A slope mower that gets stuck is winched backwards up the bank by one point at its tail.

- The pull is 6000 N, straight back, through a shackle with a 20 mm pin that lies level across the machine.
- The pin sits 300 mm above the ground, on the centre line.
- The point belongs to the chassis's upright rear wall, 4 mm steel that reaches from 180 to 382 mm above the ground.
- Inside that wall, on the centre line, an upright 8 mm web runs from 184 to 364 mm above the ground.
- The shackle's eyes must swing without touching the wall.
- It lives in mud and wet grass. 40 are needed a year.

The pull is straight, so a flat plate standing on edge in the plane of the web behind the wall carries it without bending the wall. I laser-cut it from 8 mm S355 and weld it on before the chassis is coated.

The hole is 22 mm, for easy entry of a 20 mm pin. Behind it 11 mm of metal remains, and 6000 / (2 x 11 x 8) gives 34 MPa in shear, far below the steel's yield. The hole's centre stands 38 mm off the wall to give the shackle's eyes room. Between its rounded corners the plate's edge grows from 25 mm at the tip to 72 mm at the wall, which spreads the pull along the weld.

The part in CadQuery (millimetres):

```python
"""Tow lug, drawn lying flat. The origin is the hole's centre, 300 mm above the ground; x points forward to the wall, which is at x = 38, and y points up."""

import cadquery as cq

LEVER = 8
TOW_REACH = 38


def lug(outline, hole, t):
    """A flat lug or lever with a hole at its origin."""
    return (
        cq.Workplane("XY")
        .polyline(outline)
        .close()
        .extrude(t)
        .edges("|Z")
        .fillet(3)
        .faces(">Z")
        .workplane(origin=(0, 0, 0))
        .hole(hole)
    )


result = lug([(-22, -14), (-8, -26), (TOW_REACH, -40), (TOW_REACH, 40), (-8, 26), (-22, 14)], 22, LEVER)
```
